Design the conductor that links the switching board of a 51.2 V home battery to its minus terminal, for 2,000 batteries a year with one in each. It starts on a copper block screwed and soldered to the board, 16 mm from front to back, with an M8 thread in its level top; from that thread's axis at the block's top, the terminal's 20 mm round end face lies 25 mm back and 54.8 mm up, facing forward, with an M8 thread in its centre, while an aluminium heat sink begins 20.5 mm ahead. It carries 200 A continuously without forced air, at 2.5 A/mm² or less between the joints, both bolts have 18 mm washers, and board and terminal hang on separate sheet-metal parts, so their distance varies in height and depth; technicians work nearby while the cells are live.

One seat is level and the other upright, so a single right-angle bend is enough. The bar is copper ETP, laser-cut and folded, 30 × 3 mm: 200 / 90 = 2.2 A/mm², within the limit.

The block is screwed and soldered down, and a bar pulled into line by its bolts would strain the board and the solder. Both holes are therefore 9 × 13 mm slots running along the bar. The lower one gives 2.5 mm each way in depth, the upper one 2.5 mm each way in height.

Each end runs 14 mm past its bolt's axis. An 18 mm washer reaches 9 mm, or 11.5 mm with the slot fully used, so it always bears inside the bar's end. The lower end still stops 6.5 mm short of the heat sink, or 4 mm with the slot fully used. The upright's front face is 22 mm behind the lower bolt's axis, 13 mm clear of the washer.

Tin keeps the contact faces from oxidising. They stay free of epoxy, and so does a field of 20 × 24 mm round each slot on the washer's side, which covers the 18 mm washer and its travel: epoxy under a washer would creep and slacken the joint. The rest is coated with 0.3 mm of epoxy, so that a slipped tool does not bridge the coated bar to other live metal. The bolts' heads and washers stay bare and live, and a tool can still bridge there, so work near them while the cells are live needs insulated tools.

CAD program (CadQuery, mm):

```python
"""Output bar. From the board to the minus terminal."""

import cadquery as cq

SHEET = 1.5
CLEAR = {3: 3.4, 4: 4.5, 6: 6.6, 8: 9}  # clearance hole by thread
SLOT = {4: 7, 6: 9.6, 8: 13}  # length of a slot that takes up the frame's tolerance, by thread
CASTOR_H = 70
FLOOR_Z = CASTOR_H + SHEET
STEP_Y = 75
STIFFENER = (370, 60, 6)
CELL_T = 71.7
ROWS = 8
LINER = 0.5
PAD_FITTED = 2.1
PITCH = CELL_T + LINER + 2 * PAD_FITTED
DECK_H = 24
DECK_Z = FLOOR_Z + STIFFENER[2] + DECK_H
STACK_H = ROWS * PITCH + LINER
STACK_TOP = DECK_Z + STACK_H
BAR_W, BAR_T, BAR_END = 30, 3, 14
BMS_T = 2
BOARD_LIFT = 10
PILLAR_H = 25
TRAY_Z = STACK_TOP + PILLAR_H
BMS_Z = TRAY_Z + BOARD_LIFT
BLOCK, BLOCK_Y = (150, 16, 10), (-60, 25)  # copper bars on the board: current enters and leaves at opposite corners
BLOCK_TOP = BMS_Z + BMS_T + BLOCK[2]
PANEL_Z = 815
HOLDER_H = 17
NUT_H = 8
SEAT_Y = STEP_Y - HOLDER_H - NUT_H  # the bars lie in this plane on fuse studs and posts

y, z = SEAT_Y - BLOCK_Y[1], PANEL_Z - BLOCK_TOP
bend = 2 * BAR_T  # outside radius; the inside radius is BAR_T

bar = (
    cq.Workplane("YZ")
    .moveTo(-BAR_END, 0)
    .lineTo(y - bend, 0)
    .radiusArc((y, bend), -bend)
    .lineTo(y, z + BAR_END)
    .lineTo(y - BAR_T, z + BAR_END)
    .lineTo(y - BAR_T, bend)
    .radiusArc((y - bend, BAR_T), BAR_T)
    .lineTo(-BAR_END, BAR_T)
    .close()
    .extrude(BAR_W / 2, both=True)
)

board_slot = cq.Workplane("XY").slot2D(SLOT[8], CLEAR[8], 90).extrude(BAR_T)
terminal_slot = cq.Workplane("XZ", origin=(0, y, z)).slot2D(SLOT[8], CLEAR[8], 90).extrude(BAR_T)

result = bar.cut(board_slot).cut(terminal_slot)
```
